A robot's connector panel, a 4 mm steel plate, closes an opening in the rear of its iron base, and the joint between them must keep out dust and splashing water to IP54. From the centre of the opening, which is 180 mm wide and 236 mm high with 14 mm corner radii, the machined frame and the panel both measure 224 × 280 mm with 8 mm corners. Six M6 screws hold the panel: four at ±102 mm across and ±130 mm up, and two at ±102 mm across at mid-height. The panel comes off for service and goes back on. We need 400 of these seals a year.

The frame is 22 mm wide all round and flat, so a flat gasket can seal it without a groove in the casting.

A gasket of 2 mm solid NBR sheet would have to be pressed by 20 %, to 1.6 mm. The panel is too weak for that between screws that are up to 204 mm apart. Solid NBR of 60 Shore A pushes back with about 0.8 MPa, or 18 N on each millimetre along the 22 mm frame. That load would bow a 22 mm strip of the 4 mm panel by 3.3 mm, even with its ends clamped, and there is only 0.4 mm of squeeze to lose. So the rubber would hardly be pressed midway between the screws, and IP54 would not be met.

The gasket is therefore 3 mm soft closed-cell EPDM sponge, and its six holes are 12.5 mm, each round an M6 washer 12 mm across and 1.6 mm thick, on which the panel is screwed down. The panel's designer is asked to add these six washers to its screws. Pressed to 1.6 mm, the sponge pushes back with about 0.08 MPa; the same strip then bows 0.3 mm, and 1.1 mm of the 1.4 mm squeeze is left. The sponge takes a set in time, and the washers keep the screws from making it up. But even if half of the 1.4 mm is lost so, 0.7 mm of squeeze is there when the panel goes back on, and the bow takes less than 0.3 mm of it.

The outline follows the frame, 224 × 280 mm, and the window follows the opening, so the gasket covers the full 22 mm and no lip hangs into the connectors' space. The screws pass through the six holes with the washers on them, which also hold the gasket in place during fitting. At least 3.75 mm of sponge stays outside each hole and 5.75 mm inside.

Laser cutting makes it in one pass without a die.

CAD program (CadQuery, mm):

```python
"""Panel gasket."""

import cadquery as cq


def corners(w, h):
    return [(u * w / 2, v * h / 2) for u, v in ((1, 1), (-1, 1), (-1, -1), (1, -1))]


PANEL_SIZE = (224, 280)
PANEL_OPENING = (180, 236)
PANEL_SCREWS = corners(204, 260) + [(102, 0), (-102, 0)]
GASKET_THICK = 3  # soft closed-cell EPDM sponge, pressed to 1.6
WASHER_HOLE = 12.5  # round an M6 washer, 12 across and 1.6 thick, which stops the panel

window = cq.Workplane("XY").rect(*PANEL_OPENING).extrude(GASKET_THICK).edges("|Z").fillet(14)
holes = cq.Workplane("XY").pushPoints(PANEL_SCREWS).circle(WASHER_HOLE / 2).extrude(GASKET_THICK)

result = (
    cq.Workplane("XY")
    .rect(*PANEL_SIZE)
    .extrude(GASKET_THICK)
    .edges("|Z")
    .fillet(8)
    .cut(window)
    .cut(holes)
)
```
